Job: the front third of a cleaning robot's flat top, which holds the emergency stop. Take the middle of the top as origin, z = 0 on its surface, y to the rear.

The panel lies in a well 211 mm to each side and 239 mm to the front, with 83 mm corners, sides of 3000 mm radius and a front of 1700 mm. A ledge 22 mm wide runs round the well at z = −8. The next panel begins behind a 2.5 mm seam centred at y = −111.

The stop switch sits at (0, −184). It needs a 22.3 mm hole, clamps 1 to 6 mm, and has a 30 mm nut underneath. M3 screws come up at (±195, −130) and (±90, −224) and reach 3 mm above the ledge. No fastener may show. A hand may lean on it with 200 N. It gets wet and is wiped with detergent. 300 a year.

The ledge lies 8 mm down, so a flat 8 mm ABS sheet comes flush without packing. Routing it on a CNC table needs no tool of its own. The outline stays 1.5 mm inside the well, and the top edge is rounded to 2 mm for hands and wiping cloths.

The switch can't clamp 8 mm. A 38 mm counterbore, 3 mm deep from below, leaves 5 mm there and clears the 30 mm nut. The top stays plain apart from the 22.3 mm hole.

Four blind holes, 4 mm wide and 4.5 mm deep, take heat-set M3 inserts, so the screws hold from below and nothing shows.

For the leaning hand I treat the panel as a beam across the 378 mm between the ledges: 200 × 378 / 4 = 18,900 N mm. With the counterbore's width taken out, about 87 mm of full sheet remains, which gives 20 MPa, about half of what ABS bears.

The model, in CadQuery:

```python
"""Front panel. Heights count from the floor here: the brief's z = 0 is z = 660."""

import math
import cadquery as cq

SIDES = (1, -1)


def sin(angle):
    return math.sin(math.radians(angle))


def cos(angle):
    return math.cos(math.radians(angle))


END_R = 1700
TOP_Z = 660
WELL = (211, 239, 239, 83, 3000)  # opening for the black panels
SEAM_Y = 111
SEAM = 2.5
PANEL_GAP = 1.5
PANEL_EDGE_R = 2
PANEL_T = 8
STOP_Y = -184
FRONT_PANEL_SCREWS = [(s * x, y) for s in SIDES for x, y in ((195, -130), (90, -224))]
STOP_HOLE = 22.3
STOP_SEAT = (38, 3)  # counterbore for the switch's nut: IEC 60947-5-1 panels are 1 to 6 thick


def level(z):
    return cq.Workplane("XY", origin=(0, 0, z))


def corner_of(size, reach):
    """Centre of a plan's corner, and the bearings at which it meets the side and the end."""
    half, _, _, r, side_r = size
    end, side = cq.Vector(0, reach - END_R), cq.Vector(half - side_r, 0)
    way, apart = (side - end).normalized(), (side - end).Length
    along = ((END_R - r) ** 2 - (side_r - r) ** 2 + apart**2) / (2 * apart)
    centre = end + way * along + cq.Vector(way.y, -way.x) * math.sqrt((END_R - r) ** 2 - along**2)
    return centre, (centre - side).normalized(), (centre - end).normalized()


def outline(z, by=0):
    """The part of the well in front of the seam at height z, drawn in by so much."""
    half, front, _, r, side_r = WELL
    seam_y = -SEAM_Y - SEAM / 2 - by
    inset = PANEL_GAP + by

    def on_side(y):
        return half - side_r + math.sqrt((side_r - inset) ** 2 - y**2), y

    centre, side, end = corner_of(WELL, front)
    arc = [centre + way * (r - inset) for way in (side, (side + end).normalized(), end)]
    (x1, y1), (x2, y2), (x3, y3) = [(p.x, -p.y) for p in arc]
    seam_x, _ = on_side(seam_y)
    mid_x, mid_y = on_side((seam_y + y1) / 2)
    return (
        level(z)
        .moveTo(-seam_x, seam_y)
        .lineTo(seam_x, seam_y)
        .threePointArc((mid_x, mid_y), (x1, y1))
        .threePointArc((x2, y2), (x3, y3))
        .threePointArc((0, inset - front), (-x3, y3))
        .threePointArc((-x2, y2), (-x1, y1))
        .threePointArc((-mid_x, mid_y), (-seam_x, seam_y))
        .close()
    )


PANEL_Z = TOP_Z - PANEL_T


def top_panel():
    """The part of the black top in front of the seam, with a rounded upper edge."""
    r = PANEL_EDGE_R
    sections = [outline(TOP_Z - r + r * sin(a), r - r * cos(a)).val() for a in range(0, 91, 18)]
    edge = cq.Workplane(obj=cq.Solid.makeLoft(sections))
    return outline(PANEL_Z).extrude(PANEL_T - r).union(edge)


def make_front_panel():
    stop_hole = level(PANEL_Z).center(0, STOP_Y).circle(STOP_HOLE / 2).extrude(PANEL_T)
    stop_seat = level(PANEL_Z).center(0, STOP_Y).circle(STOP_SEAT[0] / 2).extrude(STOP_SEAT[1])
    insert_holes = level(PANEL_Z).pushPoints(FRONT_PANEL_SCREWS).circle(4 / 2).extrude(4.5)  # for heat-set inserts M3
    return top_panel().cut(stop_hole).cut(stop_seat).cut(insert_holes)


result = make_front_panel()
```
